Wound with 9,000 turns of 42 AWG enamelled wire, this former makes the single coil of a guitar's neck pickup. Six M2.5 pan head screws, 10 mm apart in a row, pass through it as magnetic poles and clamp it to a steel bar 58 x 5 mm; a metal cover lies 13.4 mm above the bar and leaves about 74 mm along the row and 40 mm across it, and the screw heads are 2.1 mm high. The coil's two ends are soldered to 1.2 mm pins pressed into the former, and the finished pickup is soaked in hot wax. Production is 500 a year.

Soldering and hot wax call for a plastic that keeps its shape, and the wire's pull for a stiff one: PBT with 30 % glass, injection moulded.

Screw heads and cover leave 11.3 mm of height; the former takes 11. Its core is 55.2 x 5.2 mm, and the flanges reach 8 mm beyond it. That gives about 70 mm² of winding space, where 9,000 wires of 0.07 mm need about 45 mm². Overall it is 71.2 x 21.2 mm.

The core is hollow from below, with walls of about 1 mm, so it cools evenly. The flanges are 1 mm at the rim and thicken by 1° toward the core, so that slides can form the winding space. The pole holes are 2.7 mm.

The lower flange has squared corners for the two pins, at one end. A 1 mm slit between them lets the winding's start out without crossing the coil.

The model, in CadQuery:

```python
"""Wide bobbin."""

from math import radians, tan
import cadquery as cq

POLE_PITCH = 10
POLE_HOLE = 2.7  # ISO 273 fine, for M2.5
BOBBIN_CORE = (55.2, 5.2)
BOBBIN_H = 11
BOBBIN_FLANGE = 1
WIDE_BUILD = 8
FLANGE_L = 67
FLANGE_R = 2.5
START_SLIT = 1
TERMINAL_D = 1.2
TERMINAL_INSET = 2


def bobbin_slot(build):
    return cq.Workplane("XY").slot2D(BOBBIN_CORE[0] + 2 * build, BOBBIN_CORE[1] + 2 * build)


def bobbin_blank(build):
    reach = BOBBIN_CORE[1] / 2 + build
    root, top = BOBBIN_FLANGE + reach * tan(radians(1)), BOBBIN_H - BOBBIN_FLANGE
    flange = (
        cq.Workplane("XY")
        .rect(FLANGE_L, 2 * reach)
        .extrude(root)
        .edges("|Z")
        .fillet(FLANGE_R)
    )
    winding = (
        cq.Workplane("YZ")
        .polyline([(-reach, BOBBIN_FLANGE), (0, root), (reach, BOBBIN_FLANGE), (reach, top), (0, BOBBIN_H - root), (-reach, top)])
        .close()
        .extrude(BOBBIN_CORE[0], both=True)
    )
    return (
        bobbin_slot(build)
        .extrude(BOBBIN_H)
        .union(flange)
        .cut(winding)
        .union(bobbin_slot(0).extrude(BOBBIN_H))
    )


def terminals(build):
    """The pins for the winding's start and finish, in two corners of the lower flange."""
    return [(FLANGE_L / 2 - TERMINAL_INSET, s * (BOBBIN_CORE[1] / 2 + build - TERMINAL_INSET)) for s in (1, -1)]


build = WIDE_BUILD

bobbin = (
    bobbin_blank(build)
    .cut(bobbin_slot(-BOBBIN_FLANGE).extrude(BOBBIN_H - 1.5, taper=1))
    .faces(">Z")
    .workplane(origin=(0, 0, BOBBIN_H))
    .rarray(POLE_PITCH, 1, 6, 1)
    .hole(POLE_HOLE)
)

pins = cq.Workplane("XY").pushPoints(terminals(build)).circle(TERMINAL_D / 2).extrude(2 * BOBBIN_FLANGE)

# the winding's start leaves through this slit
slit = (
    cq.Workplane("XY", origin=(BOBBIN_CORE[0] / 2 + 0.2, 0, 0))
    .box(build, START_SLIT, 2 * BOBBIN_FLANGE, centered=(False, True, False))
)

result = bobbin.cut(pins).cut(slit)
```
